- Holds the two side plates of an underwater tool skid at their distance, near the top of its open front.
- Datum: the inner face of one side plate. The other inner face is 530 mm away.
- Each plate is 20 mm of PP and has a 6.6 mm hole on the rod's axis, for an M6 × 30 button screw on a 1.6 mm washer.
- Load: the vehicle's sideways thrust, 165 N, when one side is pushed against a wall.
- Cables of 5 to 7 mm hang just behind it and may rub on it as the arm moves.
- Sea water to 300 m, and knocks on deck.
- One per skid, 20 a year.

A length of bright 316 bar does this job as it comes. It is sawn to 530 mm and tapped at both ends, and its smooth drawn surface is kind to the cables.

The screws set the diameter more than the load does. At 12 mm there are 3 mm of steel round an M6 thread; an 8 mm bar would leave only 1 mm. As a strut the 12 mm bar buckles at π² × 193,000 × 1,018 / 530² = 6.9 kN, far above the 165 N push.

Each screw passes its washer and 20 mm of plate and enters the rod by 8.4 mm. The threads are 14 mm deep, so the screws clamp the plates before they reach the bottom.

The model, in OpenSCAD:

```openscad
// Tie rod. It lies along z, and z = 0 is its middle; the side plates' inner faces are at z = -265 and z = 265.

$fn = 96;

PLATE = 20;
HALF = 285;  // from the rod's middle to the outer face of a side plate
INNER = HALF - PLATE;
TIE_D = 12;
eps = 0.01;

// A hole down from z = 0.
module bore(diameter, depth) {
    translate([0, 0, -depth])
        cylinder(d = diameter, h = depth + eps);
}

// A blind thread, drilled 2.5 pitches deeper.
module tapped(thread, depth, pitch) {
    bore(thread, depth);
    bore(thread - pitch, depth + 2.5 * pitch);
}

difference() {
    cylinder(d = TIE_D, h = 2 * INNER, center = true);
    for (end = [0, 1])
        mirror([0, 0, end])
            translate([0, 0, INNER])
                tapped(6, 14, pitch = 1);
}
```
